On each side of a submarine two propeller ducts stand one above the other, each hung from its own thruster. Something has to tie them together, so that neither shakes or is knocked out of line alone.

Interfaces and loads:
- Ducts: aluminium rings with parallel axes 840.5 mm apart, 350 mm outside and 316 mm inside at the tie.
- The inside of each duct must stay flush, as blade tips pass 3 mm from it further forward.
- Each duct weighs about 12 kg. A crane snatch of twice the weight loads the tie with 240 N along its length, either way.
- Each duct sits on a thruster housing that is screwed together and held by thread locker. If that lets go, the tie must stop the housing from turning. The propellers' torque, 85 N m each at the peak, turns both ducts the same way.
- It lies across the flow at 4 knots, in sea water, and comes off with hand tools.

Needed: two a year.

A thin straight bar does this with the least drag. The gap between the ducts is 840.5 − 350 = 490.5 mm, and the bar is sawn to that length from 16 mm round stock of 316.

Each end has an axial M8 thread, 22 mm deep. A countersunk screw comes from inside the duct through its 17 mm wall, so the head lies below the surface. The 16 mm diameter leaves 4 mm of metal round the thread, and that sets the size.

Load along the bar hardly matters. It would buckle at about 25 kN, against 240 N. The ends are drawn flat, and on a 350 mm cylinder that leaves a gap of 0.2 mm at the bar's edge. The bar lies on the line between the two axes, so its pull has no lever on a duct that starts to turn about its own axis. Its stiffness has to hold the duct. With 85 N m on both ducts, each end of the bar bears 85 / (1 + 350 / 490.5) = 50 N m. That bends it with 132 MPa beside the thread, where 316 yields at 205. The bar itself holds, but this load works it far harder than the snatch.

The screws don't hold as drawn. A flat end touches the round duct only on a line through the screw's middle, and a turning duct rocks it on that line. Before the bar's edge bears, the screw is stretched by 0.2 mm over the 17 mm wall. That is about 1%, where A4-70 stretches by about 0.2% before it yields. So both ends must be hollowed to a radius of 175 mm, along the ducts' axes, with the bar still 490.5 mm long in its middle. Then the edge bears at once, and each screw is pulled with about 50 / 0.008 = 6.2 kN, where an M8 of A4-70 bears 16.

The part in OpenSCAD (millimetres):

```openscad
// Brace.

$fn = 96;

pod_r = 715;
pod_angles = [48, -24];
duct_d = 350;
brace_d = 16;
brace_l = 2 * pod_r * sin((pod_angles[0] - pod_angles[1]) / 2) - duct_d;

// M8 tapped hole in each end
tap_d = 8;
tap_pitch = 1.25;
tap_depth = 22;

// Blind tapped hole, down from the origin
module tapped(d, depth, pitch, lead = 3) {
    drill_depth = depth + 3 * pitch;
    translate([0, 0, -depth])
        cylinder(d = d, h = depth + lead);
    translate([0, 0, -drill_depth])
        cylinder(d = d - pitch, h = drill_depth);
}

module brace() {
    difference() {
        cylinder(d = brace_d, h = brace_l, center = true);
        for (side = [0, 1])
            mirror([0, 0, side])
                translate([0, 0, brace_l / 2])
                    tapped(tap_d, tap_depth, tap_pitch);
    }
}

brace();
```
